About 0.8 kg of coaxial lead lies in a flat coil in the floor of a demonstration car, and it needs something to lie on. Ten a year.

Datum: x = 0 at the coil's middle, positive forward; y = 0 on the car's centreline.

- Floor bars, 20 mm wide with 6 mm T-slots on top, cross the car at x = −140, −85, 70 and 137. Their tops are level.
- The side rails' inner faces are at y = ±155.
- The coil's outline runs from about x = −136 to 136 and from y = −167 to 145, with corner radii of about 80 mm. The turns are about 35 mm wide; the middle is open.

The support should not show more than 3 mm beyond the coil, and no screw may press on a lead. Someone may press on it with 50 N while laying the coil.

A flat sheet is enough, because the floor bars already do the carrying. I make it 270 x 250 mm from 2 mm 5052-H32, laser-cut and anodised black. Its ends reach over the two outer bars by 5 and 8 mm, so neither end hangs free.

Between the inner bars the span is 155 mm. A hand presses on one spot, at worst by the free edge, so I count only a 50 mm strip of the sheet. A 50 N press gives 50 x 155 / 4 = 1,940 N mm on a modulus of 50 x 2² / 6 = 33 mm³: 58 MPa, against a yield of at least 160 MPa.

The corners have a 50 mm radius. Square ones would stick out about 20 mm beyond the coil on the side away from the rail it lies on; at 50 mm they show by about 2 mm.

Four 5.5 mm holes, at x = −85 and 70 and y = ±60, take M5 screws into slot nuts in the inner bars. They lie in the open middle of the coil, so no head touches a lead.

The part in CadQuery (millimetres):

```python
"""Cable tray."""

import cadquery as cq

CLEAR = {2.2: 2.4, 2.5: 2.7, 3: 3.4, 4: 4.5, 5: 5.5}
TRAY_CROSS_X = (-95, 60)
THIN = 2
TRAY_X, TRAY_LENGTH, TRAY_WIDTH, TRAY_CORNER, TRAY_SCREW_Y = -10, 270, 250, 50, 60
TRAY_HOLES = [(x - TRAY_X, s * TRAY_SCREW_Y) for x in TRAY_CROSS_X for s in (-1, 1)]

result = (
    cq.Workplane("XY")
    .rect(TRAY_LENGTH, TRAY_WIDTH)
    .extrude(THIN)
    .edges("|Z")
    .fillet(TRAY_CORNER)
    .faces(">Z")
    .workplane(origin=(0, 0, THIN))
    .pushPoints(TRAY_HOLES)
    .hole(CLEAR[5])
)
```
